Two gear wheels, one at each end of a carriage, must climb their racks in step. This shaft joins them and takes the drive from one belt pulley. Positions are along x from the carriage's middle.

- Pulley: 9.525 mm bore, M3 set screw at 255.5.
- From each bearing outward: ball bearing, 9 bore, 5 wide, outer end at ±266.0; gear wheel, 7 long, 10 mm pitch radius; a second such ball bearing, which serves as a roller, 9 bore, 5 wide, to ±278.0.
- A 0.5 mm shim and a standard circlip for 9 mm shafts close each stack at both ends.
- Each gear is driven by a 2 × 14 mm cross pin at ±267.5. Both must have the same angle.
- Peak torque 0.85 N m, normally shared by the gears.
- Ends must stay within ±285.
- Dry air, no oil. 1,000 a year.

The pulley's bore is a stock bar size, so I use bright 9.525 mm stainless 303 bar as bought and finish only the ends. It needs no plating that would upset the fits.

The bar is sawn to 562 mm and each end ground to 9.005 mm, a light press in the bearings. The shoulder stands at ±259.5 with a circlip groove against it; a second groove at ±278.6 closes the stack. Both are 1.1 mm wide and 8.6 mm across.

Both pin holes and the pulley's flat are milled in one set-up, so the holes share a plane and the gears stay in step. The flat is 8 mm long and 1.26 deep, under the set screw.

If one gear took all the torque, the section at the pin would see 850 / (π × 9³ / 16 − 2 × 9² / 6) = 7 MPa. Twist matters more: with half the torque each, the far gear lags 0.04 mm at its pitch line.

The model, in build123d:

```python
"""Cross shaft. Bright bar with both journals ground; its two pin holes lie in one plane and keep the pinions in step.

z runs along the shaft and is the carriage's x; z = 0 is the carriage's middle.
"""

from build123d import *

T = 1.52  # all sheet pieces but the motor brackets
DRIVE_T = 2.66  # the motor brackets, which hold the overhung idlers square against the belts' pull
END_X = 263.5  # inner faces of the end plates
BELT_WIDTH, TRAVEL_BELT_WIDTH = 6, 10
BEARING_FIT = 0.005  # k5 journals
BEARING_WIDTH = 5
SHIM = 0.5
CROSS_D, CROSS_FLAT, CROSS_JOURNAL = 9.525, 3.5, 9  # flat and journals
BEARING_FLANGE = 1
TRAVEL_FACE = 220
PINION_WIDTH = 6
PINION_BOSS = 0.5
CROSS_PIN = (2, 14)
CROSS_PIN_Z = 1.5
CIRCLIP_GROOVE, CIRCLIP_THICK, CIRCLIP_PLAY = 8.6, 1, 0.1  # DIN 471 for a shaft of 9
PINION_X = END_X + T + BEARING_FLANGE
CROSS_SHOULDER = PINION_X - BEARING_WIDTH - SHIM - CIRCLIP_THICK
ROLLER_X = PINION_X + PINION_WIDTH + 2 * PINION_BOSS
ROLLER_CLIP_X = ROLLER_X + BEARING_WIDTH + SHIM + CIRCLIP_PLAY
CROSS_END = 281
IDLER_COLLAR = 3
IDLER_END_PLAY = 0.2
IDLER_START = DRIVE_T + IDLER_COLLAR + IDLER_END_PLAY  # from the motor's face
IDLER_WEB = 2
IDLER_BIG_Z, BELT_MARGIN = 0.3, 1
FIRST_BELT_Z = IDLER_START + IDLER_BIG_Z + BELT_MARGIN
ARM_BELT_Z, CROSS_BELT_Z = (FIRST_BELT_Z + width + 2 * BELT_MARGIN + IDLER_WEB for width in (BELT_WIDTH, TRAVEL_BELT_WIDTH))
PULLEY_RIM = 1.3  # a bought pulley's flange and the belt's side play
CROSS_PULLEY_X = TRAVEL_FACE + CROSS_BELT_Z - PULLEY_RIM
CROSS_HUB = 6


def outline(*corners):
    """A face through (x, y) corners; a third number rounds that corner."""
    face = Face(Wire.make_polygon([corner[:2] for corner in corners]))
    for corner in corners:
        if len(corner) == 3:
            face = face.fillet_2d(corner[2], [face.vertices().sort_by_distance(corner[:2])[0]])
    return face if face.normal_at().Z > 0 else -face


def half_section(*points):
    """The (radius, z) section of a round piece, for revolve."""
    return Plane.XZ * outline(*points)


def circlip_groove(start):
    """Section points of the groove for a circlip in a journal of 9, in rising z."""
    end = start + CIRCLIP_THICK + CIRCLIP_PLAY
    return [(CROSS_R, start), (CIRCLIP_GROOVE / 2, start), (CIRCLIP_GROOVE / 2, end), (CROSS_R, end)]


def turned_round(points):
    return [(r, -z) for r, z in reversed(points)]


SIDES = (-1, 1)
CROSS_R = (CROSS_JOURNAL + BEARING_FIT) / 2
ROLLER_END = [*circlip_groove(ROLLER_CLIP_X), (CROSS_R, CROSS_END - 0.5), (CROSS_R - 0.2, CROSS_END)]
CROSS_SHAFT_END = [(CROSS_D / 2, CROSS_SHOULDER), *circlip_groove(CROSS_SHOULDER)[1:], *ROLLER_END]
SET_SCREW_X = CROSS_PULLEY_X + 2 * PULLEY_RIM + TRAVEL_BELT_WIDTH + CROSS_HUB / 2
SET_SCREW_FLAT = (SET_SCREW_X - 5, SET_SCREW_X + 3)
CROSS_PIN_XS = [side * (PINION_X + CROSS_PIN_Z) for side in SIDES]

with BuildPart() as shaft:
    revolve(half_section((0, -CROSS_END), *turned_round(CROSS_SHAFT_END), *CROSS_SHAFT_END, (0, CROSS_END)), Axis.Z)
    with Locations((CROSS_FLAT, 0, SET_SCREW_FLAT[0])):
        Box(CROSS_D, CROSS_D, SET_SCREW_FLAT[1] - SET_SCREW_FLAT[0], align=(Align.MIN, Align.CENTER, Align.MIN), mode=Mode.SUBTRACT)
    with Locations(*[Location((0, 0, z), (0, 90, 0)) for z in CROSS_PIN_XS]):
        Cylinder(CROSS_PIN[0] / 2, CROSS_D, mode=Mode.SUBTRACT)

result = shaft.part
```
